This part holds the locked handle of a slide-in power module. Measure x outward from the case's end, z up from the outside of its 1 mm steel floor. The handle's hook is 6.1 mm wide and 3.8 mm long; locked, its holding face is at x 7.2, its tip at z 5 and the underside of its stem at z 7.1. It lifts 2.5 mm to open, and on closing arrives from outside with a 25 degree ramp. The handle's lower wall passes beneath the hook, its top at z 4.7. A tug on the handle loads the hook outward with 240 N. Behind x -1 a fan's underside is at z 5. The end wall and bezel leave an opening 15 mm wide up to z 8.7, and one 24.6 mm wide below z 4.7 that ends at x 1. We need 100,000 a year.

With 240 N on a bar that must fit under the hook's stem, I want metal, and the shape suits zinc die casting. A foot of 24 x 11.8 mm lies on the floor; its top at z 4.7 just passes under the fan. Two M3 threads in it take screws from below.

From the foot's outer edge a narrower part, 14 mm wide, reaches out through the bezel. It has a pocket for the hook and, beyond it, the bar: 3.1 mm long, 1.2 mm high, between two cheeks. The bar starts at x 7.7, which leaves the hook 0.5 mm of play, and its top at z 6.5 gives 1.5 mm of engagement. Lifted, the hook clears it by 1 mm. The bar's outer edge is chamfered at 25 degrees to match the ramp.

The bar is the weak spot: about 140 MPa with built-in ends, 210 with free ones, so it needs a pull test.

The part in CadQuery (millimetres):

```python
"""Catch. x counts from the case's other end, so the brief's x 0 is x 245 here; z is the brief's. The hook's middle is at y 36."""

from math import radians, tan
import cadquery as cq

LENGTH = 245
T = 1
PLATE_SCREW = 238.5
FACE, BEZEL_WALL = LENGTH + 3, 2
DRAFT = 1
GRIP_Y = (30, 42)
LATCH_Y = sum(GRIP_Y) / 2
BARB_X = (248.4, 252.2)
RAMP = 25
BARB_W = 6.1
CATCH_BACK, CATCH_END, CATCH_W, CATCH_FOOT, CATCH_PLAY = 234, 255.8, 14, 24, 0.5
CATCH_Z, CATCH_SCREWS = (4.7, 5.3, 6.5, 8.2), [(PLATE_SCREW, LATCH_Y + y) for y in (-7.5, 7.5)]  # top of the foot, under and over the bar, top of the cheeks


def about(middle, width):
    return middle - width / 2, middle + width / 2


def block(x, y, z):
    return cq.Workplane("XY", origin=(x[0], y[0], z[0])).box(
        x[1] - x[0], y[1] - y[0], z[1] - z[0], centered=False
    )


def rounded(width, height, radius):
    return cq.Sketch().rect(width, height).vertices().fillet(radius)


def catch_underside():
    return block((FACE - BEZEL_WALL - 0.2, CATCH_END + 1), about(LATCH_Y, CATCH_FOOT), CATCH_Z[:2])


drilled = True

(seam, _, bar, top), window = CATCH_Z, about(LATCH_Y, BARB_W + 1.6)
foot_x = (CATCH_BACK, FACE - BEZEL_WALL - 0.2)
cheeks_x = (LENGTH - T + 0.3, CATCH_END)

# the foot narrows downwards, the cheeks narrow upwards
foot = (
    cq.Workplane("YX", origin=(sum(foot_x) / 2, LATCH_Y, seam))
    .placeSketch(rounded(CATCH_FOOT, foot_x[1] - foot_x[0], 1))
    .extrude(seam - T, taper=DRAFT)
)
cheeks = (
    cq.Workplane("XY", origin=(sum(cheeks_x) / 2, LATCH_Y, seam))
    .placeSketch(rounded(cheeks_x[1] - cheeks_x[0], CATCH_W, 1))
    .extrude(top - seam, taper=DRAFT)
)
ramp = (
    cq.Workplane("XZ", origin=(0, window[1], 0))
    .polyline([(CATCH_END - 1.5, bar), (CATCH_END, bar - 1.5 * tan(radians(RAMP))), (CATCH_END, bar)])
    .close()
    .extrude(window[1] - window[0])
)

catch = (
    foot.union(cheeks)
    .cut(catch_underside())
    .cut(block((BARB_X[0] - CATCH_PLAY, CATCH_END), window, (bar, top)))
    .cut(block((BARB_X[0] - CATCH_PLAY, BARB_X[1] + CATCH_PLAY), window, (seam, top)))  # the barb drops in here
    .cut(ramp)
)
if drilled:
    catch = catch.cut(
        cq.Workplane("XY", origin=(0, 0, seam)).pushPoints(CATCH_SCREWS).circle(3 / 2).extrude(-seam)
    )

result = catch
```
